Upper-arm frame of a small robot, joining two equal drives. The same part serves both arms. Origin at the shoulder; x to the robot's left, y back, z up, in mm.

- Each drive: 42 across, 41 long, with a 33 nose that fits a 3 mm plate, whose outer face lies 0.5 behind the drive's output face; an 8 mm pilot stands 1.5 past its output face. Six M2 countersunk screws on a 38 circle, and a 2 mm dowel midway between two.
- Arm-turning drive: output face up at z −37; screws from 45° off x, dowel at 255°.
- Elbow drive: axis along x at z −140, output face at x 20.5; screws from 30° off vertical, dowel 120° forward.
- 3 mm stop pins: 19.5 behind the first axis; 16.5 ahead of and 10.4 above the elbow's.
- Two half covers clamp a 6 mm thickness at x −9 and 1.5, z −110. They leave radius 24.2 above, 22.8 at the elbow.
- A cable leaves the upper drive's tail and needs tying.
- Peak 5 N·m from either drive; 1600 a year.

The covers leave only 3 mm beside the upper drive, too little for a tube all round that the drive could still enter. So a curved wall, 2.5 mm thick, runs down one side only, and the drive goes in from the open side. It must start 5.3 mm low, to get nose and pilot under the plate, so the wall's floor lies at z −83.5.

An open wall is weakest in twist. Its arc is about 50 mm long, so 5 N·m gives 3 × 5000 / (50 × 2.5²) = 48 MPa, low for 7075. Below the floor a solid beam, 18 × 13 mm, leads to the elbow's 3 mm plate and ends in a saddle round that drive.

I mill it from the solid, since a bolted joint would find no room. A T-slot cutter reaches the hollow behind the wall. A 6 mm lug on the beam takes the covers' screws, and two holes through the beam at z −95 take the cable tie.

The part in build123d (millimetres):

```python
"""Arm frame. A curved wall runs down beside the yaw module to a floor, and a solid beam from there to the elbow's plate."""

import math
from types import SimpleNamespace
from build123d import *

PIN_PLAY = 0.05  # a hole that slides onto a dowel is this much over its size
DOWEL = (2, 6)
CLEAR = {2: 2.2, 2.5: 2.7, 3: 3.2, 4: 4.3}  # clearance holes
SUNK = 2.24  # a countersunk head's diameter, in threads
BELOW = (Align.CENTER, Align.CENTER, Align.MAX)
STAGE_RATIO = 4
RATIO = STAGE_RATIO ** 2
EFFICIENCY = 0.88  # each stage loses 2 % in its teeth and 4 % in its bushes
FACE_SCREWS = 6
HOUSING_DOWEL = 30
FACE_GAP = 0.5  # the housing's nose stands back from the output face
LIP = 1.0
CROSS_ROLLER_W, CARRIER_COLLAR = 5, 0.8
BUSH_PROUD, END_PLAY, WASHER_T = 0.15, 0.05, 0.2  # a planet's bush stands out of both its faces, so the teeth rub on nothing
WINDING, WINDING_GAP = 2.0, 0.4  # end windings
WEB = 1.0
RECESS = 2.6  # room for chips and encoders under the driver board
BOARD_T = 1.0
PLUG_ROOM = 3.8
MAGNET_T, MAGNET_GAP = 1.2, 0.4  # to the board, and to the code wheel
SHIELD_LIP = 0.5  # behind a rotor bearing


def stage(width, pin, press, bush, z):
    """A planetary stage whose carrier's face is at z: its planets' width, pins and bushes.
    The pins are needle rollers, true to 0.002 and never longer than their size; their holes are reamed smaller by press."""
    length = width + 2 * BUSH_PROUD
    return SimpleNamespace(width=width, pin=pin, hole=pin[0] - press, bush=bush, length=length, z=z, planet_z=z + END_PLAY + BUSH_PROUD, end=z + length + 2 * END_PLAY)


def drive_size(**sizes):
    """A module's sizes, with the stations along its axis worked out from them."""
    m = SimpleNamespace(**sizes)
    m.ring_teeth = (STAGE_RATIO - 1) * m.teeth
    m.ring_module = m.module + m.closure / m.ring_teeth
    m.orbit = m.module * m.teeth
    m.mount_z = FACE_GAP + m.plate
    m.bearing_z = FACE_GAP + LIP
    m.ring_z = m.bearing_z + CROSS_ROLLER_W
    m.output = stage(*m.output, m.ring_z + CARRIER_COLLAR)
    m.input = stage(*m.input, m.output.end + m.disc)
    m.output.pin_z, m.input.pin_z = m.output.end - 2 * END_PLAY - m.output.pin[1], m.output.end
    m.front_z = m.input.end + WASHER_T
    m.stack_z = m.front_z + WEB + WINDING_GAP + WINDING
    m.rear_z = m.stack_z + m.stack + WINDING + WINDING_GAP
    m.board_z = m.rear_z + WEB + RECESS
    m.cover_z = m.board_z + BOARD_T
    m.length = m.cover_z + PLUG_ROOM + WEB
    m.boss = SHIELD_LIP + m.rotor_bearing[2]
    m.shield_d = m.stator - 1
    m.rear_d = m.stator + 1
    m.board_d = m.rear_d - 0.6
    m.cover_r = m.rear_d / 2 - 2.4
    m.phase_r = m.stator / 2 - 3
    m.race = (m.bearing[0] + m.bearing[1]) / 2
    m.lip = m.race + 1
    m.tube_bore, m.spigot, m.tube = m.tube
    m.tube_end = m.board_z - MAGNET_GAP
    m.magnet_z = m.tube_end - MAGNET_T
    m.shaft_end = m.magnet_z - MAGNET_GAP
    m.code_z = m.rear_z + WEB - SHIELD_LIP
    m.seal_z = m.front_z + SUN_SPIGOT
    m.rim_mouth = m.board_d / 2 - 5  # a socket's mouth, from the axis
    m.rated = round(m.motor * RATIO * EFFICIENCY, 1)
    return m


SUN_SPIGOT = 11
SMALL = drive_size(name="Small", d=42, nose=33, plate=3, mount_screw=2, mount_circle=38, out_screw=2.5, out_circle=14.5, pilot=8, dowel_r=8.3,
                   mount_depth=6.5, out_depth=6, bearing=(20, 31),
                   module=0.3, teeth=27, ring=32, closure=0.02, output=(3, (2.5, 9.8), 0.02, 4), input=(1.7, (2.5, 4.8), 0.02, 4), disc=2.8, washer=(13, 19), hub=7.2, sun_bore=5.7,
                   stator=38, stack=10, air=25, rotor_bore=19, rotor_bearing=(10, 15, 4), tube=(4.3, 5, 5.4), guide=(4.2, 6.8, 9), magnet=10, code_r=7.95,
                   ways=4, bore_mouth=None, tie_r=10.5, motor=0.175, peak=5)
PILOT_H = 1.5


def polar(radius, angle):
    return (radius * math.cos(math.radians(angle)), radius * math.sin(math.radians(angle)))


def circle_of(diameter, count=FACE_SCREWS, start=0):
    return [polar(diameter / 2, start + 360 * k / count) for k in range(count)]


def housing_dowel(m):
    return Pos(*polar(m.mount_circle / 2, HOUSING_DOWEL), m.mount_z) * Rot(180, 0, 0)


FIRST_PLUG = 150
TIE_HOLE, TIE_PITCH, TIE_RECESS = 2.7, 6, (11, 1.4)
X, Y, Z = Vector(1, 0, 0), Vector(0, 1, 0), Vector(0, 0, 1)
PLANES = {"x": (Plane.YZ, X), "y": (Plane.XZ, Y), "z": (Plane.XY, Z)}
ARM_YAW_FACE = -37
UPPER_ARM, ELBOW_FACE = 140, 20.5
ELBOW_OVER = 15


def facing(point, way):
    """A place whose z points that way."""
    return Plane(Vector(point), z_dir=Vector(way)).location


def seat(point, inward, plug):
    """A module's place: its output face at the point, its body lying inward, its socket J1 pointing that way."""
    return Plane(Vector(point), x_dir=Vector(plug), z_dir=Vector(inward)).location * Rot(0, 0, -FIRST_PLUG)


def leaning(way, toward, angle):
    return way * math.cos(math.radians(angle)) + toward * math.sin(math.radians(angle))


def face_screws(m, at, depth):
    """The heads of a module's housing screws (depth None) or of its output screws, through a link that deep."""
    if depth is None:
        return [at * Pos(x, y, FACE_GAP) * Rot(180, 0, 0) for x, y in circle_of(m.mount_circle)]
    return [at * Pos(x, y, -depth) * Rot(180, 0, 0) for x, y in circle_of(m.out_circle, start=30)]


def bored(places, d, depth):
    with Locations(*places):
        Cylinder(d / 2, depth, align=BELOW, mode=Mode.SUBTRACT)


def sunk(places, d, depth):
    with Locations(*places):
        CounterSinkHole(CLEAR[d] / 2, SUNK * d / 2, depth, 90)


def under(places, depth):
    return [at * Pos(0, 0, -depth) for at in places]


def housing_seat(m, at):
    bored([at * Pos(0, 0, m.mount_z)], m.nose, m.plate)
    sunk(face_screws(m, at, None), m.mount_screw, m.plate)
    dowel_holes([at * housing_dowel(m)], m.plate)


def dowel_holes(places, depth, play=0.0):
    """Through a plate that lies on these dowels."""
    bored(under(places, -depth), DOWEL[0] + PIN_PLAY + play, depth)


def tie_bridge(at, across, depth, recessed=False, recess_d=TIE_RECESS[0]):
    """Two holes for a cable tie; where another link passes close behind them, the tie lies in a recess."""
    bored([Pos(across * s * TIE_PITCH / 2) * at for s in (-1, 1)], TIE_HOLE, depth)
    if recessed:
        bored(under([at], depth - TIE_RECESS[1]), recess_d, TIE_RECESS[1])


def cornered(*corners):
    """A polygon of (u, v) corners; a third number rounds that corner."""
    clockwise = sum((b[0] - a[0]) * (b[1] + a[1]) for a, b in zip(corners, corners[1:] + corners[:1])) > 0
    face = Face(Wire.make_polygon([Vector(c[0], c[1]) for c in corners[::-1 if clockwise else 1]]))
    for u, v, radius in (c for c in corners if len(c) > 2):
        face = face.fillet_2d(radius, [face.vertices().sort_by_distance((u, v, 0))[0]])
    return face


def disc(u, v, radius):
    return Face(Wire.make_circle(radius, Plane((u, v, 0))))


def patch(u0, u1, v0, v1, radius=0.0):
    return cornered(*[(u, v, radius) if radius else (u, v) for u, v in ((u0, v0), (u1, v0), (u1, v1), (u0, v1))])


def blended(face, radius=3.5):
    """The face with its inside corners rounded, as an end mill leaves them."""
    face = face.face()
    hollow_at = lambda corner: sum(face.is_inside(Vector(corner) + Vector(*polar(0.1, angle))) for angle in range(3, 360, 10)) > 19
    return face.fillet_2d(radius, [corner for corner in face.vertices() if hollow_at(corner)])


def prism(face, axis, a, b):
    """The face drawn out from a to b: along "x" it is given in (y, z), along "y" in (x, z), along "z" in (x, y)."""
    plane, way = PLANES[axis]
    return Solid.extrude(Pos(way * a) * (plane * face.face()), way * (b - a))


def slab(face, axis, a, b, mode=Mode.ADD):
    """The same, as a feature of the part that is being built."""
    plane, way = PLANES[axis]
    extrude(Pos(way * a) * (plane * face), b - a, dir=way, mode=mode)


STOP_PIN = 3
STOP_PAST = 3
STOP_R = 19.5  # of a small module's pin


def beside(half_width, radius):
    """The angle from a straight lug's middle at which a pin touches its side."""
    return math.degrees(math.asin((half_width + STOP_PIN / 2) / radius))


SMALL_RING = 22.5
SMALL_HUB = 13
SHELL_HOLE = 2.4
LUG = 6  # a frame's thickness where two half shells are screwed together through it
ARM_YAW_SEAT = seat((0, 0, ARM_YAW_FACE), -Z, leaning(Y, -X, 45))
ELBOW_SEAT = seat((ELBOW_FACE, 0, -UPPER_ARM), -X, Z)
ELBOW_HUB = SMALL_HUB - 2
ARM_STOP = facing((0, STOP_R, ARM_YAW_FACE - FACE_GAP), Z)
ELBOW_STOP = Pos(0, 0, -UPPER_ARM) * facing((ELBOW_FACE - FACE_GAP, *polar(STOP_R, 90 + ELBOW_OVER + STOP_PAST + beside(ELBOW_HUB, STOP_R))), X)
SLEEVE_R, SLEEVE_X = (21.3, 23.8), 10  # the curved wall beside the yaw module, and where it ends
MODULE_LIFT = SMALL.mount_z + PILOT_H + 0.3  # the module goes in from the side, this far below its seat
SLEEVE_FLOOR = ARM_YAW_FACE - SMALL.length - MODULE_LIFT - 0.2
SLEEVE_END = SLEEVE_FLOOR - 4.5
BEAM_X, BEAM_W = 7, 9  # the beam from there to the elbow, where it ends in a saddle round the module
BEAM_TIE = facing((BEAM_X, 0, -95), -X)
ARM_SCREWS = [(x, -110) for x in (-9, 1.5)]


def sleeve_outline(more=0.0):
    return disc(0, 0, SLEEVE_R[1] + more) & patch(SLEEVE_X - more, SMALL.d, -SMALL.d, SMALL.d)


top, x0, x1, z = ARM_YAW_FACE - FACE_GAP, ELBOW_FACE - SMALL.mount_z, ELBOW_FACE - FACE_GAP, ARM_SCREWS[0][1]
elbow = blended(disc(0, -UPPER_ARM, SMALL_RING) + patch(-BEAM_W, BEAM_W, -UPPER_ARM, SLEEVE_FLOOR), 5.5)
root = blended(patch(-SMALL.d, SMALL.d, SLEEVE_END, SLEEVE_FLOOR) + patch(-BEAM_W, BEAM_W, SLEEVE_END - 10, SLEEVE_END), 5.2)
with BuildPart() as frame:
    slab(sleeve_outline(), "z", SLEEVE_END, top)
    slab(disc(0, 0, SLEEVE_R[0]), "z", SLEEVE_FLOOR, top, Mode.SUBTRACT)
    slab(disc(0, 0, SLEEVE_R[1]), "z", top - SMALL.plate, top)
    slab(elbow, "x", x0, x1)
    add(prism(root, "x", SLEEVE_X, x1) & prism(sleeve_outline(), "z", -UPPER_ARM, SLEEVE_END))
    slab((elbow & patch(-SMALL.d, SMALL.d, -UPPER_ARM, 0)) - disc(0, -UPPER_ARM, SLEEVE_R[0]), "x", BEAM_X, x0)
    slab(patch(ARM_SCREWS[0][0] - 3.5, BEAM_X, z - 3.5, z + 3.5), "y", -LUG / 2, LUG / 2)
    housing_seat(SMALL, ARM_YAW_SEAT)
    housing_seat(SMALL, ELBOW_SEAT)
    bored([ARM_STOP, ELBOW_STOP], STOP_PIN, SMALL.plate)
    tie_bridge(BEAM_TIE, Y, x1 - BEAM_X)
    bored([facing((x, LUG / 2, z), Y) for x, z in ARM_SCREWS], SHELL_HOLE, LUG)

result = frame.part
```
